Needed: 24 a year of a rear stop for a stack of boards, one at each end of the stack.

The stack stands between two upright sheets, one past each end of the boards. Heights are from the floor:
- Each upright reaches from 683 to 1,450 mm. It has two level slots for M8, at 766.5 and 1,366.5 mm, which allow 79 mm of travel.
- The stop is moved along these slots for boards of 75 to 150 mm width.
- Under the stack a pusher slides to and fro, its top at 667.5 mm. It must pass freely, but the lowest boards must still be held.
- The boards' ends lie about 5 mm from the upright.
- When the pusher returns it drags the stack back, with up to 200 N on one stop, near the foot.

An angle does this job: one leg lies on the upright and the other stands behind the boards. I laser cut it from 3 mm S235, fold it once and zinc plate it. The stop leg is 60 mm wide, so about 55 mm of it lies behind each board's end. The 42 mm leg has two 9 mm holes, 600 mm apart, for M8 bolts through the slots.

It has to reach below the upright, to 669 mm, which is 1.5 mm over the pusher. That way even the lowest boards lean on it. I let it stand out by the same 14 mm at the top, 795 mm in all. The piece is then symmetrical, and turned upside down it serves the other end of the stack, so there is one part to cut instead of a left and a right.

The model, in CadQuery:

```python
"""Back stop. z = 0 is the middle of its height, 1,066.5 mm over the floor."""

import cadquery as cq

SHEET = 3.04
CLEAR = {3: 3.4, 4: 4.5, 5: 5.5, 6: 6.6, 8: 9, 10: 11, 12: 13.5, 16: 17.5}  # ISO 273 medium

STRINGER = (80, 800, 65)
BED_Z = 585
BOARD_Z = BED_Z + STRINGER[2]
TABLE_LIFT, BOARD_GATE = 3, 30  # the stack lies clear of the stringers
TABLE_Z = BOARD_Z + TABLE_LIFT
MAGAZINE_UPRIGHT = (128, 156, 767)
MAGAZINE_Z = TABLE_Z + BOARD_GATE
BACK_STOP = (60, 42)
BACK_STOP_BOLTS = [(25, -300), (25, 300)]
TONGUE = (40, 14)
PUSH_TOP = TABLE_Z + 0.5 + TONGUE[1]
BACK_STOP_H = MAGAZINE_UPRIGHT[2] + 2 * (MAGAZINE_Z - PUSH_TOP - 1.5)  # down to just over the pusher
BEND = 1.25 * SHEET  # inside radius


def make_back_stop():
    width, depth = BACK_STOP
    stop = (
        cq.Workplane("XY")
        .polyline([(-width, 0), (0, 0), (0, depth), (-SHEET, depth), (-SHEET, SHEET), (-width, SHEET)])
        .close()
        .extrude(BACK_STOP_H / 2, both=True)
    )
    stop = stop.edges("|Z").edges(cq.selectors.NearestToPointSelector((-SHEET, SHEET, 0))).fillet(BEND)
    stop = stop.edges("|Z").edges(cq.selectors.NearestToPointSelector((0, 0, 0))).fillet(BEND + SHEET)
    bolts = cq.Workplane("YZ").pushPoints(BACK_STOP_BOLTS).circle(CLEAR[8] / 2).extrude(width, both=True)
    return stop.cut(bolts)


result = make_back_stop()
```
